The column of our lifting arm is split by a bolted joint. On each side of it a vertical tube, 152 mm outside, meets a flange of 245 mm diameter and 22 mm thickness. The arm bends this joint with up to 3.7 kN m, from any direction. I need a stiffener for the corner between tube and flange, three to each side, midway between the six M14 bolts. These sit on a 205 mm circle at 60 degree steps, and a 12 mm hexagon key has to reach their round heads (21 mm) and a socket their nuts (24 mm over corners). Indoor use, painted with the column. We need 360 a year.

The rib has to take pull from the tube's wall into the flange between two bolts. A flat triangle does that, laser-cut from 10 mm S235 and welded along both legs.

The flange stands out 46.5 mm from the tube. I make the short leg 40, which leaves 6.5 mm for the weld to run round the end. The long leg is 85 up the tube, so the load enters the wall gradually. The tips are cut blunt, 8 mm high at the flange's edge and 5 wide at the top, because a sharp point would burn away in welding.

The inner corner is clipped by 12 x 12 mm, because the weld that joins tube and flange runs through it: with a square corner, a 6 mm fillet there would hold the rib 3 mm off both. The clip clears a fillet of up to 8 and leaves 28 and 73 mm of the legs to weld.

Midway between bolts, the rib's middle plane passes 51 mm from each bolt's centre. With half the rib and half a nut taken off, 34 mm stays free for the socket. One shape serves above and below the joint.

CAD program (CadQuery, mm):

```python
"""Flange rib."""

import cadquery as cq

RIB_L = 40
RIB_H = 85
RIB_T = 10

length = RIB_L
height = RIB_H
top = 5
clip = 12  # clears the weld between tube and flange
t = RIB_T

plate = (
    cq.Workplane("XY")
    .polyline([(clip, 0), (length, 0), (length, 8), (top, height), (0, height), (0, clip)])
    .close()
    .extrude(t)
)

result = plate
```
